Each phase of a 24 kV gas switch needs a conductor through the roof of its cast resin tank, from the contact inside to the busbars above.

- Joint faces: the inner one is the datum, the outer one lies 107 mm above it.
- Resin is cast round the conductor from 2 to 105 mm. The resin column narrows to 44 mm diameter at the top.
- Inside, an M10 bolt holds the contact and reaches 14.9 mm into the conductor. Outside, an M10 bolt holds two 8 mm bars, or one bar and an 8 mm shim, and reaches 21.8 mm in. Both are tightened to 35 N m.
- Current: 630 A continuous, 20 kA for 1 s.
- At 50 kA peak the bars push sideways with 1.07 kN.
- SF6 at 0.4 bar gauge must not leak through or past it.
- 125 kV impulse: no sharp edges inside the resin.
- Quantity: 5,400 a year.

This is a 30 mm round copper bar, turned and silvered for its two bolted joints. The plain section is 707 mm², or 0.9 A/mm². The weakest, where the upper drill hole meets a waist, is about 550 mm², or 1.15 A/mm².

Both M10 holes are blind, with threads 18 and 25 mm deep for bolts that enter 14.9 and 21.8 mm. More than 50 mm of solid copper stays between them, so no gas passes through.

Two waists, 1.5 mm deep, lock the bar lengthwise in the resin. They are cut with a 20 mm radius, because a square groove would raise the electric field. They do not stop it turning, but the bond does: 35 N m over 2π × 15² × 103 mm³ is only 0.24 MPa.

The sideways push acts about 10 mm above the resin. Where the bar leaves the resin, that is 11 N m over 2,600 mm³, or 4 MPa. The resin column bends with the bar, though, so the moment grows toward the roof. The lower waist lies 83 mm below the push: if the copper took it all there, it would see 89 N m over 1,930 mm³, or 46 MPa. Drawn copper bar yields at about 200 MPa.

The model, in CadQuery:

```python
"""Top terminal."""

import cadquery as cq

PITCH = {3: 0.5, 4: 0.7, 5: 0.8, 6: 1, 8: 1.25, 10: 1.5, 12: 1.75, 16: 2, 20: 1.5}  # M20 is fine
TAP_DRILL = {3: 2.5, 4: 3.3, 5: 4.2, 6: 5, 8: 6.8, 10: 8.5, 12: 10.2, 16: 14, 20: 18.5}
THREAD_DEPTH = {6: 12, 8: 15, 10: 18, 16: 23}  # of blind holes
CROWN_V = 113
TOP_TERMINAL_V = 220
TERMINAL_D = 30
TOP_TERMINAL = (TERMINAL_D, TOP_TERMINAL_V - CROWN_V, [32, 75])
WAIST_R, WAIST_DEPTH = 20, 1.5
BUSBAR_THREAD = 25


def tapped_hole(d, depth=None):
    """Blind hole that runs up from the origin: the thread, two pitches of core hole, and the drill's point."""
    depth, core = depth or THREAD_DEPTH[d], TAP_DRILL[d] / 2
    floor = depth + 2 * PITCH[d]
    return (
        cq.Workplane("XZ")
        .polyline([(0, 0), (d / 2, 0), (d / 2, depth), (core, depth), (core, floor), (0, floor + 0.6 * core)])
        .close()
        .revolve(360, (0, 0, 0), (0, 1, 0))
    )


def waisted(d, length, waists, lead=0.5):
    """A conductor that resin is cast round; its waists key it, and are round so as not to raise the field."""
    grooves = (
        cq.Workplane("XZ")
        .pushPoints([(d / 2 - WAIST_DEPTH + WAIST_R, z) for z in waists])
        .circle(WAIST_R)
        .revolve(360, (0, 0, 0), (0, 1, 0))
    )
    return cq.Workplane("XY").circle(d / 2).extrude(length).edges("%CIRCLE").chamfer(lead).cut(grooves)


sizes = TOP_TERMINAL
outer_depth = BUSBAR_THREAD

stud = (
    waisted(*sizes)
    .cut(tapped_hole(10))
    .cut(tapped_hole(10, outer_depth).rotate((0, 0, 0), (1, 0, 0), 180).translate((0, 0, sizes[1])))
)

result = stud
```
